A strut that braces a toy robot's tank has a bend in it. Design the corner piece.

- Its two neighbours each have a blind or through cross hole for the system's 4.8 mm axle (arms 1.85 mm). Their near faces are 12.1 mm from the corner's centre, and each offers 7.8 mm of depth.
- The two directions make 135 degrees and lie in one plane. The crosses' arms are parallel and square to this plane.
- The corner should also offer a spare 4.9 mm system pin hole, square to the plane.
- Load: 6 N in the plane, 16 mm out along one direction, while the other is held.
- Assembled by hand, indoors. 120,000 a year, for a low-priced kit.

The usual connector has sockets for loose axles, but a socket at 135 degrees needs a slanting slide in the mould. I mould both axles onto the arms instead. That leaves a simple two-plate mould, parted through the plane of the arms, and saves two loose axles.

Each arm is about 7.2 mm across with flats at 6.6, and ends at 11.9 mm. The axle goes on to 19.8 mm and fills the neighbour's hole. A round eye in the corner gives the spare pin hole.

The weakest section is the cross where it leaves the held arm. The load acts 11.9 + 16 cos 45 = 23.2 mm along from there and 11.3 mm across, so 25.8 mm away. At worst 6 N makes 155 N mm; on 7.2 mm³ that is about 22 MPa, roughly half of what ABS bears.

Slots 2.6 mm wide core the thick arms from below and leave 1.3 mm of roof, so one side stays smooth.

The part in CadQuery (millimetres):

```python
"""Elbow 135."""

import math
import cadquery as cq

GRID = 8  # holes and studs of the common pin-and-beam system
PLAY = 0.1  # off each face
HALF = GRID / 2 - PLAY  # half a beam's thickness
BEAM_R = 3.7
DRAFT = 0.6
HOLE_D, COUNTERBORE_D, COUNTERBORE = 4.9, 6.2, 0.8
AXLE_D, AXLE_ARM = 4.8, 1.85
ARM, ARM_R, ARM_FLAT = 12, 3.6, 3.3  # a connector's arm, from the middle of its eye
TANK_TILT = 45


def lean(depth):
    """What the draft takes off over that depth."""
    return depth * math.tan(math.radians(DRAFT))


def turned(*profile):
    """A solid of revolution about z, from (radius, z) corners."""
    return cq.Workplane("XZ").polyline(profile).close().revolve(360, (0, 0, 0), (0, 1, 0))


def both_ways(*half):
    """A profile from its upper half, which starts at z = 0."""
    return [(r, -z) for r, z in half[:0:-1]] + list(half)


def eye(radius=BEAM_R, half=HALF):
    return turned((0, -half), *both_ways((radius, 0), (radius - lean(half), half)), (0, half))


def pin_hole(half=HALF):
    """The system's round hole, with a lead-in and a counterbore at each end."""
    floor, r, big = half - COUNTERBORE, HOLE_D / 2, COUNTERBORE_D / 2
    side = both_ways((r, 0), (r, floor - 0.3), (r + 0.2, floor), (big, floor), (big + 0.04, half + PLAY))
    return turned((0, -half - PLAY), *[p for p in side if p[1]], (0, half + PLAY))


def cross_shank(low, high):
    """A length of cross axle along x with a chamfered tip."""
    length = high - low
    start = cq.Workplane("XY", origin=(low, 0, 0))
    bars = start.box(length, GRID, AXLE_ARM, centered=(False, True, True)).union(
        start.box(length, AXLE_ARM, GRID, centered=(False, True, True), combine=False)
    )
    rod = (
        cq.Workplane("YZ", origin=(low, 0, 0))
        .circle(AXLE_D / 2)
        .extrude(length)
        .faces(">X")
        .chamfer(0.5)
    )
    return rod.intersect(bars)


def arm(radius):
    """A connector's arm along x, round with four flats."""
    reach = ARM - PLAY
    return (
        cq.Workplane("XY")
        .polyline([(0, 0), (0, radius), (reach, ARM_R - 0.05), (reach, 0)])
        .close()
        .revolve(360, (0, 0, 0), (1, 0, 0))
        .intersect(cq.Workplane("XY").box(2 * ARM, 2 * ARM_FLAT, 2 * ARM_FLAT, centered=(False, True, True)))
    )


angle = 180 - TANK_TILT
hole = pin_hole()
shank = cross_shank(GRID, ARM + GRID - 2 * PLAY)
pocket = (
    cq.Workplane("XY", origin=(7.3, 0, -ARM_R))
    .placeSketch(cq.Sketch().rect(6.6, 2.6).vertices().fillet(0.8))
    .extrude(5.6, taper=DRAFT)
)

part = eye()
for way in (0, angle):
    limb = arm(ARM_R if way else ARM_R - 0.02).union(shank)
    part = part.union(limb.rotate((0, 0, 0), (0, 0, 1), way))
    part = part.cut(pocket.rotate((0, 0, 0), (0, 0, 1), way))

result = part.cut(hole)
```
